Two of these, joined at the optical plane, make a duplex LC adapter for the front of a fibre cassette; 600,000 halves a year. Datum: optical plane and port axes, 6.25 apart.

Each port takes an IEC 61754-20 plug: frame 4.47 square, latch 2.3 wide, ears 4.3 wide, whose rear faces stop 9.9 out and stand up to 4.6 above the axis. An inverted plug must not enter.

A sleeve holder sits in each port. Its foot tapers from 3.8 at the plane to 2.95 at 0.9 out.

The cassette supports the underside 3.45 below the axes. A groove there has walls 1.2 in front of the plane and 1.4 behind; the rear one starts 5.05 below the axes. Ribs above, 1.2 each side of the plane, start 6.05 up. The face window is 12.8 x 9.5, from 3 out. Adapters are 14 apart, with 1.2 mm legs between them from 10.5 to 14 behind the plane.

Plugs pull with 40 N plus 5 N of spring. Humidity to 85%.

Port pitch and catch distance must hold in damp air, so the resin is PBT-GF30 V0. The half is moulded along its ports, with a slide from above for the catch windows.

Each port is 4.69 square. Ledges of 0.3 mm over the frame stop an inverted plug at the mouth. The ears spring up into windows that end 9.9 from the plane, and catch by about 0.5 mm. At 45 N that is 45 / (2 x 0.85 x 0.53) = 50 MPa of bearing, which a glass-filled resin takes.

The outside is 12.85 wide with 0.8 degree of draft. That gives it play in the 12.8 window and leaves 1.4 mm for the legs. A flange 1.1 thick reaches 2.8 below and 1 above, into the groove and between the ribs.

The port's floor has a conical seat that traps the holder's foot. Two studs on one side and two holes on the other let identical halves locate each other, then weld in shear. The lower hole runs right through the 1.1 flange, so a stud of 1.1 mm would leave no room for its melt: about 0.2 mm³ would leave a bore of 0.79 mm² and could stand 0.25 mm proud, where the groove's front wall is only 0.1 mm away. The studs are therefore 0.8 mm long; each melts 0.12 mm³, and the lower one leaves 0.24 mm³ of its bore to take it. The upper stud is as short as the lower: at 1.1 mm it would hold the halves 0.7 mm apart before the weld, with only the lower stud's 0.1 mm chamfer in its hole. The groove and ribs take the plugs' pull, so the four welds hold only the two ports' springs: 10 / (4 x 3.14 x 1 x 0.3) = 2.7 MPa.

The model, in CadQuery:

```python
"""LC adapter half."""

import cadquery as cq

GAP = 0.2
DUPLEX = 6.25
LC_PORT = 4.69
LC_CORNER = 0.4
LC_CATCH = 9.9
LC_EARS = 4.3
ADAPTER_W, LC_H, LC_HALF, LC_BELOW, LC_DRAFT = 12.85, 9.4, 14.6, 3.45, 0.8
FLANGE_T, FLANGE_UP, FLANGE_DOWN, PORT_FLOOR = 1.1, 1, 2.8, 0.9
STUD_D, STUD_L, SHEAR, STUD_X, STUD_YS = 1.2, 0.8, 0.2, 0.8, (-4.8, 5)  # weld studs, short enough to leave room for their melt within the flange, and what melts of them
PILOT_D, PILOT_L, WELL_L = 1.25, 0.4, 1.6  # their holes
STUB_D = 2.95
FOOT_D = 3.8
FOOT_PLAY = 0.05
RAIL_Y, ROOF_Y, SLOT_W, WINDOW_L, FUNNEL_L, LEDGE, LEDGE_Y = 4.1, 5.05, 2.6, 3, 3, 0.3, 2.75
LATCH_T = 0.7
LC_MID = LC_H / 2 - LC_BELOW


def weld_stud():
    return cq.Workplane("XY").circle(STUD_D / 2).extrude(-STUD_L).faces("<Z").edges().chamfer(SHEAR / 2)


def weld_hole():
    """Its mouth locates the other half's stud, its bore welds it in shear, and the room beyond the stud takes the melt; the lower one runs through the flange."""
    bore = cq.Workplane("XY").circle((STUD_D - SHEAR) / 2).extrude(WELL_L)
    return cq.Workplane("XY").circle(PILOT_D / 2).extrude(PILOT_L).union(bore)


def lc_port():
    """An LC port, IEC 61754-20: a square for the frame, ledges that keep it down, a funnelled channel for the ears and a slot for the latch."""
    channel = LC_EARS + GAP
    right = [
        (LC_PORT / 2, -LC_PORT / 2),
        (LC_PORT / 2, LC_PORT / 2),
        (LC_PORT / 2 - LEDGE, LC_PORT / 2),
        (LC_PORT / 2 - LEDGE, LEDGE_Y),
        (channel / 2, LEDGE_Y),
        (channel / 2, RAIL_Y),
        (SLOT_W / 2, RAIL_Y),
        (SLOT_W / 2, ROOF_Y),
    ]
    left = [(-x, y) for x, y in reversed(right)]
    funnel = (
        cq.Workplane("YZ")
        .polyline([(RAIL_Y, LC_HALF - FUNNEL_L), (RAIL_Y + LATCH_T, LC_HALF), (RAIL_Y, LC_HALF)])
        .close()
        .extrude(channel / 2, both=True)
    )
    return (
        cq.Workplane("XY", origin=(0, 0, PORT_FLOOR))
        .polyline(right + left)
        .close()
        .extrude(LC_HALF)
        .union(funnel)
    )


def holder_foot(play=0):
    """The cone by which a sleeve holder is trapped in the floor of its port, or its seat there."""
    return (
        cq.Workplane("XZ")
        .polyline([(0, 0), ((FOOT_D + play) / 2, 0), ((STUB_D + play) / 2, PORT_FLOOR), (0, PORT_FLOOR)])
        .close()
        .revolve()
    )


outline = cq.Sketch().rect(ADAPTER_W, LC_H).vertices().fillet(LC_CORNER)
flange = cq.Workplane("XY", origin=(0, LC_MID + (FLANGE_UP - FLANGE_DOWN) / 2, 0)).box(
    ADAPTER_W, LC_H + FLANGE_UP + FLANGE_DOWN, FLANGE_T, centered=(True, True, False)
)
half = (
    cq.Workplane("XY", origin=(0, LC_MID, 0))
    .placeSketch(outline)
    .extrude(LC_HALF, taper=LC_DRAFT)
    .union(flange)
)

# Windows whose edges catch the ears, and a notch for the latch
windows = (
    cq.Workplane("XY", origin=(0, RAIL_Y, LC_CATCH - WINDOW_L))
    .pushPoints([(side * (LC_PORT + SLOT_W) / 4, 0) for side in (-1, 1)])
    .box((LC_PORT - SLOT_W) / 2, LC_H, WINDOW_L, centered=(True, False, False))
)
notch = cq.Workplane("XY", origin=(0, RAIL_Y, LC_HALF - FUNNEL_L)).box(
    SLOT_W, LC_H, FUNNEL_L, centered=(True, False, False)
)

for side in (-1, 1):
    for tool in (lc_port(), holder_foot(FOOT_PLAY), windows, notch):
        half = half.cut(tool.translate((side * DUPLEX / 2, 0, 0)))

for y in STUD_YS:
    half = half.union(weld_stud().translate((STUD_X, y, 0)))
    half = half.cut(weld_hole().translate((-STUD_X, y, 0)))

result = half
```
